In an actuator's slip clutch, a steel wheel core 28 mm across is squeezed between a hub flange and a pressure plate by a spring of about 1,540 N. One of these parts lies on each side of the core, around an 18 mm hub. Together they must let the wheel slip at 3.5 N m, always at nearly the same torque, and only on rare shocks. A plastic gear rim surrounds the core from 28 mm outward and must be neither squeezed nor rubbed. Some gear grease may reach the faces. With two in each unit, 6,000 are used a year.

Steel on steel could gall and change its slip torque, so a separate lining is worth having. Phenolic laminate stands the heat of a short slip and comes as flat 1 mm sheet, from which a laser cuts the plain ring.

The 18.3 mm hole clears the hub, but its play lets the washer sit 0.15 mm aside, and a 27.8 mm outside would then reach 0.05 mm past the core, onto the plastic rim. So the outside is 27.5 mm, which stays 0.1 mm inside the core's edge even then. The mean radius is 11.5 mm and the area 331 mm², so the pressure is 1,540 / 331 = 4.7 MPa. Two washers slip at 2 x friction x 1,540 N x 11.5 mm, which reaches 3.5 N m at a friction of about 0.1. Grease will shift that value: dry, phenolic on steel has a friction of about 0.2 or more, and a clutch set dry would slip at about half its torque once grease came in. So both washers first get a thin coat of the gear's grease, and then the torque has to be set on each assembled clutch with the spring's nut.

The model, in build123d:

```python
"""Friction washer."""

from build123d import *

RIM_PLAY = 0.5  # keeps the washer off the plastic rim when it sits 0.15 aside
INSERT_D = 28
FRICTION_T = 1
DISC_ID = 18.3
UP = (Align.CENTER, Align.CENTER, Align.MIN)


def rod(d, z0, z1, mode=Mode.ADD):
    with Locations((0, 0, z0)):
        Cylinder(d / 2, z1 - z0, align=UP, mode=mode)


def bore(d, z0, z1):
    rod(d, z0, z1, Mode.SUBTRACT)


inside = DISC_ID
outside = INSERT_D - RIM_PLAY
length = FRICTION_T
edge = 0.0

with BuildPart() as ring:
    rod(outside, 0, length)
    bore(inside, 0, length)
    if edge:
        chamfer(ring.edges().filter_by(GeomType.CIRCLE), edge)

result = ring.part
```
